Upper housing of a floor robot, 100,000 a year; it sees spills, knocks and courier drops. Datum: floor under the body's centre, z up. The base meets it at z = 30, radius 124, with a tapered 2 mm lip. A 6 mm foam band, glued round the shell and open at the rear, covers the seam from z = 19.5 to 39.5. Six base towers at radius 108 (-63, -18, 48, 132, 198, 243°) have 6 mm cups with 2 mm floors at z = 48 and 3.1 holes.

The lid is 136.4 across, z = 61 to 63; its four 6 mm hooks at x = ±55, y = -26 and 22 catch at z = 50, pull with 6 N together and hold up to about 30 N. The bin, 88 x 80 (y = -33 to 47) and 93.7 wide over its cover's latches, stands at z = 23.3 over 53 x 8 spouts at y = -19 and 38. Under it a foam gasket, 62 x 17 and glued to the shell, hugs each spout. A drain cup is at (37, -17).

Openings: button 17 at (-91, 8), plug 5 at (-94, -10), lamp 3 at (-80.5, -10), mist 9.5 at (0, -90.5), 11 mm fill neck at (-32, -48) to z = 58, rear grille 86.4 wide, z = 15.4 to 51.8. Foam rings, 17 across, seal the fill neck and the mist port against the shell's underside.

The shell has to look clean, take knocks and keep water from the electrics under it. Moulded ABS with a 2 mm wall does this in one piece, save for water that lands on the button or in the plug opening, and 100,000 a year pays for the polished tool.

The bin stands in a closed pocket that hangs from the tray at z = 58. Its floor is open only for the two spouts and a 3 mm drain, and the gaskets close the gaps round the spouts, so a spill runs out through the base. Dams 1.5 mm high round the four hook slots keep water on the tray from running through them. Outside each slot a catch reaches down to z = 50.

Six bosses, 5.4 mm at their tips, stand in the towers' cups and centre the shell. Each takes a 2.6 x 10 screw from below, with 8 mm in the plastic, so no screw shows on top. The seam is lapped with an 8° taper, which lets the halves find each other. The rims of the mist and plug openings are rounded.

The main board lies 9.5 mm under the deck's wall, and plain openings would let a spill down to it: through 0.25 mm round the button, 0.4 mm round the lamp's dome and the bare 5 mm at the plug. The lamp therefore has no opening, and shines through 0.8 mm of white ABS. If that looks too dim on the first mouldings, a longer core pin makes it thinner. Round the button and the plug opening stand dams 1.5 mm high, which keep out water that runs over the deck. The button stands 0.7 mm proud of its dam, and its switch needs 0.25 mm. The plug's dam is 11 mm across inside, for a straight plug with a grip of up to 10 mm.

Water that lands inside a dam still reaches the board, so the shell alone misses the need there. Two more pieces are asked of the button's designer, and the shell's tool is not to be released before both are in the product.

The first is a soft, clear polyurethane cap, 0.3 mm thick, glued over the button's dam with a skirt 21 mm across inside. It is moulded to clear the button by 0.3 mm all round: a flat skin would hold the switch pressed.

The second is a silicone bung for the plug opening, 5.3 mm across. The opening is straight for only 0.5 mm, too little to hold the bung, so this has a hollow stem, 4 mm across and 5 mm long, that grips in the charging socket's 3.8 mm bore. A head 9 mm across and 3 mm high covers the opening's rounded rim, and stands 1.5 mm proud of the dam to be pulled by. The bung comes out only for charging; while it is out, water that lands inside the dam can still get in.

The part in CadQuery (millimetres):

```python
"""Top shell."""

import math
import cadquery as cq

DRAFT, RIB_DRAFT = 1, 0.6
WALL = 2
PILOT = 2.05
BODY_R, HEIGHT = 124, 65
SEAM_Z, SEAM_GAP, LAP, LAP_TAPER = 30, 0.2, 2, 8
SIDE_TOP, SHOULDER_ARC, CREASE, STEP_FOOT = (123.85, 39), 28, (116.8, 57.2), (110.6, 61)
WING_R, WING_Z = 108.5, 63
BEVEL_R = 107.5, 102.5
SCOOP_X, SCOOP_Y, SCOOP_R = 76, -38, 122  # the arcs between wings and deck
PANEL_W, PANEL_R = 79, 110
BLEND = 1.5  # along the edges of deck and panel
TOWER_R, TOWER_ANGLES, TOWER_Z = 108, (-63, -18, 48, 132, 198, 243), 48
CUP_D = 6
DRAIN_D = 3
LID_R, LID_GAP = 68.2, 0.4
LEDGE_Z, TRAY_Z = WING_Z - WALL, 58
NOTCH_R, NOTCH_Y = 11, 67.5
HOOK_X = 55
HOOK_YS = (-26, 22)
HOOK_W = 6
CATCH_Z = 50
HOOK_SLOT = (2.8, HOOK_W + 0.8)
DAM_Z = TRAY_Z + 1.5
BUTTON_AT = (-91, 8)
BUTTON_D = 17
JACK_AT, JACK_HOLE = (-94, -10), 5
LED_AT, LED_D, LED_WALL = (-80.5, -10), 3, 0.8  # the lamp shines through this wall
DECK_DAMS, DECK_DAM_T, DECK_DAM_H = ((BUTTON_AT, 18.6), (JACK_AT, 11)), 1.2, 1.5  # each with its inner diameter
MIST_AT, MIST_PORT = (0, -90.5), 9.5
GRILLE_W, GRILLE_Z, GRILLE_CORNER, GRILLE_GAP, GRILLE_LEAN = 86.4, (15.4, 51.8), 7, 0.25, 2.2
SEAT_Z = 15.4  # lower end of the drain's spigot
SLOT = (50, 5)
INLET_Y = -19
OUTLET_Y = 38
SPOUT_T = 1.5
BIN_W = 88
BIN_YS = (-33, 47)
BIN_CORNERS = (5, 14)
BIN_MID = sum(BIN_YS) / 2
POCKET_GAP, POCKET_WIDE, POCKET_WALL, POCKET_Z, POCKET_DRAIN = 1.6, 2, 1.5, (19, 20.6), (37, -17)
FILL_AT, FILL_D = (-32, -48), 8


def polar(r, angle, centre=(0, 0)):
    return centre[0] + r * math.cos(math.radians(angle)), centre[1] + r * math.sin(math.radians(angle))


def lean(height, angle=DRAFT):
    return abs(height) * math.tan(math.radians(angle))


TOWERS = [polar(TOWER_R, angle) for angle in TOWER_ANGLES]
HOOKS = [(side * HOOK_X, y) for side in (-1, 1) for y in HOOK_YS]


def turned(*corners):
    """A solid about z through corners (r, z); a third number is the radius of the arc that arrives there."""
    profile = cq.Workplane("XZ").moveTo(*corners[0])
    for corner in corners[1:]:
        if len(corner) == 3:
            profile = profile.radiusArc(corner[:2], corner[2])
        else:
            profile = profile.lineTo(*corner)
    return profile.close().revolve(360, (0, 0), (0, 1))


def peg(d, z0, z1, angle=DRAFT):
    """A boss or core pin, d across at z0."""
    return turned((0, z0), (d / 2, z0), (d / 2 - lean(z1 - z0, angle), z1), (0, z1))


def pilot(mouth, end, d=PILOT):
    """The core pin of a screw's hole, d across in its middle."""
    return peg(d + lean(end - mouth, RIB_DRAFT), mouth, end, RIB_DRAFT)


def slab(width, length, z0, z1, angle):
    """A rib, pad or pocket that has this size at z0."""
    if angle < 0:  # drawn from its wide end
        grow = 2 * lean(z1 - z0, -angle)
        return slab(width + grow, length + grow, z1, z0, -angle)
    return cq.Workplane("XY", origin=(0, 0, z0)).rect(width, length).extrude(z1 - z0, taper=angle)


def top_skin(inset=0):
    """The top shell's outside as one solid; with inset, the room under it."""
    wing, deck, low = WING_Z - inset, HEIGHT - inset, STEP_FOOT[1] - 4 - inset
    bottom = SEAM_Z + SEAM_GAP - inset

    disc = peg(2 * (SCOOP_R - 2 + inset), wing - 2, deck + 1, -35)
    scoop = (
        disc.translate((SCOOP_X - SCOOP_R, SCOOP_Y, 0))
        .intersect(disc.translate((SCOOP_R - SCOOP_X, SCOOP_Y, 0)))
        .intersect(cq.Workplane("XY").box(300, 300, 300).translate((0, 30 - 150, 0)))
    )
    horseshoe = turned(
        (0, wing - 1),
        (BEVEL_R[0] - inset / 2, wing - 1),
        (BEVEL_R[0] - inset / 2, wing),
        (BEVEL_R[1] - inset / 4, deck),
        (0, deck),
    ).cut(scoop)
    if not inset:
        horseshoe = horseshoe.faces(">Z").edges().fillet(BLEND)

    panel = peg(2 * (PANEL_R - 0.8 * inset), deck, low, -18).intersect(
        slab(PANEL_W - 1.6 * inset, BODY_R, deck, low, -25).translate((0, -BODY_R / 2, 0))
    )
    if not inset:
        panel = (
            panel.edges()
            .filter(lambda e: e.BoundingBox().ymin < -BODY_R / 2 and e.BoundingBox().zmax > deck - 0.1)
            .fillet(BLEND)
        )

    edge = [(WING_R - 0.4 * inset, wing)] if inset else [(WING_R + 0.8, wing - 0.4), (WING_R, wing, -1)]
    skin = turned(
        (0, bottom),
        (BODY_R - inset, bottom),
        (SIDE_TOP[0] - inset, SIDE_TOP[1]),
        (CREASE[0] - 0.82 * inset, CREASE[1] - 0.7 * inset, inset - SHOULDER_ARC),
        (STEP_FOOT[0] - 0.65 * inset, STEP_FOOT[1] - 0.85 * inset),
        *edge,
        (0, wing),
    )
    well, ledge, tray = LID_R + LID_GAP + inset, LEDGE_Z - inset, TRAY_Z - inset
    lid_room = turned(
        (0, tray),
        (well - 3.3, tray),
        (well - 3.1, ledge),
        (well, ledge),
        (well + 0.05, wing - 0.4),
        (well + 1.7, deck + 0.3),
        (0, deck + 0.3),
    )
    notch = peg(2 * (NOTCH_R + inset), deck + 0.3, tray, 14).translate((0, NOTCH_Y, 0))  # finger notch
    return skin.union(horseshoe).union(panel).cut(lid_room).cut(notch)


def grille_window(gap):
    """The grille's outline as a prism through the rear wall."""
    half, (low, high) = GRILLE_W / 2 + gap, GRILLE_Z
    right = [
        (half - lean(SEAM_Z - low, GRILLE_LEAN), low - gap),
        (half, SEAM_Z),
        (half - lean(high - SEAM_Z, GRILLE_LEAN), high + gap),
    ]
    return (
        cq.Workplane("XZ", origin=(0, 104, 0))
        .polyline(right + [(-x, z) for x, z in right[::-1]])
        .close()
        .extrude(-60)
        .edges("|Y")
        .edges("<Z or >Z")
        .fillet(GRILLE_CORNER + gap)
    )


def bin_pocket(grow, floor):
    """The pocket that the bin stands in, from the tray down."""
    gap = POCKET_GAP + grow
    outline = (
        cq.Sketch()
        .rect(BIN_W + 2 * (gap + POCKET_WIDE), BIN_YS[1] - BIN_YS[0] + 2 * gap)
        .vertices("<Y")
        .fillet(BIN_CORNERS[0] + gap)
        .reset()
        .vertices(">Y")
        .fillet(BIN_CORNERS[1] + gap)
        .reset()
    )
    return (
        cq.Workplane("XY", origin=(0, BIN_MID, TRAY_Z))
        .placeSketch(outline)
        .extrude(floor - TRAY_Z, taper=DRAFT)
    )


def hook_slot(grow, z0, z1):
    """The slot that one of the lid's hooks passes, in the hook's coordinates."""
    slot = slab(HOOK_SLOT[0] + 2 * grow, HOOK_SLOT[1] + 2 * grow, z0, z1, -RIB_DRAFT)
    return slot.translate((0.1 - HOOK_SLOT[0] / 2, 0, 0))


def at_hook(solid, x, y):
    """The solid moved from the hook's coordinates to the hook at x, y."""
    return solid.rotate((0, 0, 0), (0, 0, 1), 180 if x < 0 else 0).translate((x, y, 0))


under_tray, seam = TRAY_Z - WALL, SEAM_Z + SEAM_GAP
shell = top_skin().cut(top_skin(WALL))
shell = shell.cut(peg(2 * (BODY_R - 0.5), seam - 1, seam + LAP + 0.1, LAP_TAPER))  # lap, 0.4 clear of the base's lip
shell = shell.cut(grille_window(GRILLE_GAP))

boss_room = top_skin(0.75 * WALL)
for x, y in TOWERS:
    boss = peg(CUP_D - 0.6, TOWER_Z, HEIGHT, -RIB_DRAFT).translate((x, y, 0))
    shell = shell.union(boss.intersect(boss_room))
    shell = shell.cut(pilot(TOWER_Z, LEDGE_Z - 0.5).translate((x, y, 0)))

# the bin's pocket keeps fingers, dirt and water from the electrics, and drains through the base
shell = shell.union(bin_pocket(POCKET_WALL, POCKET_Z[0])).cut(bin_pocket(0, POCKET_Z[1]))
duct_grow = SPOUT_T + 0.9
for y in (INLET_Y, OUTLET_Y):
    shell = shell.cut(
        cq.Workplane("XY", origin=(0, y, POCKET_Z[0]))
        .slot2D(SLOT[0] + 2 * duct_grow, SLOT[1] + 2 * duct_grow)
        .extrude(POCKET_Z[1] - POCKET_Z[0])
    )
shell = shell.union(peg(DRAIN_D + 2.6, POCKET_Z[0], SEAT_Z).translate((*POCKET_DRAIN, 0)))
shell = shell.cut(peg(DRAIN_D, POCKET_Z[1], SEAT_Z, -DRAFT).translate((*POCKET_DRAIN, 0)))

# the fill hole, and for each hook a catch under the tray and a dam on it
shell = shell.cut(peg(FILL_D + 4, TRAY_Z, under_tray, 0).translate((*FILL_AT, 0)))
catch = slab(1.8, HOOK_W + 4, under_tray + 0.5, CATCH_Z, RIB_DRAFT).translate((0.9, 0, 0))
for x, y in HOOKS:
    shell = (
        shell.union(at_hook(catch, x, y))
        .union(at_hook(hook_slot(1.2, DAM_Z, TRAY_Z), x, y))
        .cut(at_hook(hook_slot(0, DAM_Z, CATCH_Z - 1), x, y))
    )

# blind, so that no water passes the lamp
shell = shell.cut(peg(LED_D + 0.2, HEIGHT - WALL - 0.1, HEIGHT - LED_WALL).translate((*LED_AT, 0)))

for spot, d, sink in ((BUTTON_AT, BUTTON_D + 0.5, 0.2), (JACK_AT, JACK_HOLE, 1.1), (MIST_AT, MIST_PORT, 1)):
    shell = (
        shell.copyWorkplane(cq.Workplane("XY", origin=(0, 0, HEIGHT)))
        .pushPoints([spot])
        .cskHole(d, d + 2 * sink, 90, WALL + 0.01)
    )
for spot in (MIST_AT, JACK_AT):  # their rims are blended
    shell = (
        shell.edges("%CIRCLE")
        .filter(lambda e: math.dist(e.Center().toTuple(), (*spot, HEIGHT)) < WALL - 0.5)
        .fillet(1)
    )

for spot, d in DECK_DAMS:  # they keep water on the deck from running in at button and plug
    low, high, outer = HEIGHT - 0.5, HEIGHT + DECK_DAM_H, d / 2 + DECK_DAM_T
    dam = turned(
        (d / 2, low),
        (outer + lean(high - low), low),
        (outer, high - 0.4),
        (outer - 0.4, high, -0.4),
        (d / 2 + lean(high - low), high),
    )
    shell = shell.union(dam.translate((*spot, 0)))

result = shell
```
